A compressor's ring valve shuts when a thin steel ring lands on this part. The same part serves suction and discharge, either way up.

Requirements, from its axis and sealing face:
- Ring: 26 mm outside, 14 mm bore, 0.8 mm thick. It must seal 8 bar at both edges.
- The guard's 13.7 mm hub is centred in the sealing face and enters it by 1 mm.
- An M5 screw on the axis joins the valve, and must stay in if its nut is lost.
- Pocket: 34.5 mm bore. A 34.2 x 30 mm copper gasket bears on one face and a 34 x 29 mm foot on the other, with 15 kN. Either face may be down.
- In suction valves three prongs, 5 mm wide and 1.5 mm thick, pass through at 9.8 mm mean radius, 120° apart.
- Free air passage with prongs in place: 110 mm² or more.
- Oily air to 200 °C. 4,000 a year.

The ring hammers this face at every turn, yet the centre needs a thread that isn't brittle. I turn the seat from 16MnCr5, case-harden only the sealing face, then grind and lap it. The thread stays soft.

A channel 4 mm wide and 1.5 mm deep, on a 10 mm radius, leaves a 1 mm sealing land under each edge of the ring. Both lands lie in one plane, so one lapping finishes them.

Three slots, 3 mm wide and 85° long, feed the channel. They give 155 mm², or 132 with the prongs in them. Their ends are round for the milling cutter, and the webs between them are about 3 mm wide.

The outside is 34.2 mm, 0.3 mm under the pocket. At 6 mm thick, the seat keeps about 4.6 mm of M5 thread below the 14 mm hub recess. That thread holds the screw without its nut.

The part in CadQuery (millimetres):

```python
"""Valve seat. The sealing face is z = 0. The screw is threaded through the seat, so it stays there without its nut."""

import math

import cadquery as cq

VALVE_D, SEAT_T, RECESS_DEPTH, BREAK = 34.2, 6, 1, 0.3
SLOT_R, SLOT_W, SLOT_ARC, SLOTS, CHANNEL_W, CHANNEL_DEPTH = 10, 3, 85, 3, 4, 1.5
DISC_BORE = 14
SINK_D = 5.8
SCREW_D = 5


def arc_slot(radius, width, angle):
    half = math.radians(angle / 2)
    c, s = math.cos(half), math.sin(half)
    inner, outer = radius - width / 2, radius + width / 2
    tip_x, tip_y = radius * c - width / 2 * s, radius * s + width / 2 * c
    return (
        cq.Workplane("XY")
        .moveTo(outer * c, -outer * s)
        .threePointArc((outer, 0), (outer * c, outer * s))
        .threePointArc((tip_x, tip_y), (inner * c, inner * s))
        .threePointArc((inner, 0), (inner * c, -inner * s))
        .threePointArc((tip_x, -tip_y), (outer * c, -outer * s))
        .close()
    )


slot = arc_slot(SLOT_R, SLOT_W, SLOT_ARC).extrude(SEAT_T, both=True)
seat = (
    cq.Workplane("XY")
    .circle(VALVE_D / 2)
    .extrude(-SEAT_T)
    .edges("%CIRCLE")
    .chamfer(BREAK)
)
channel = (
    cq.Workplane("XY")
    .circle(SLOT_R + CHANNEL_W / 2)
    .circle(SLOT_R - CHANNEL_W / 2)
    .extrude(-CHANNEL_DEPTH)
)
seat = seat.cut(channel)
for i in range(SLOTS):
    seat = seat.cut(slot.rotate((0, 0, 0), (0, 0, 1), i * 360 / SLOTS))
seat = seat.cut(cq.Workplane("XY").circle(DISC_BORE / 2).extrude(-RECESS_DEPTH))
seat = (
    seat.faces("<Z")
    .workplane(origin=(0, 0, -SEAT_T))
    .cskHole(SCREW_D, SINK_D, 90)
)

result = seat
```
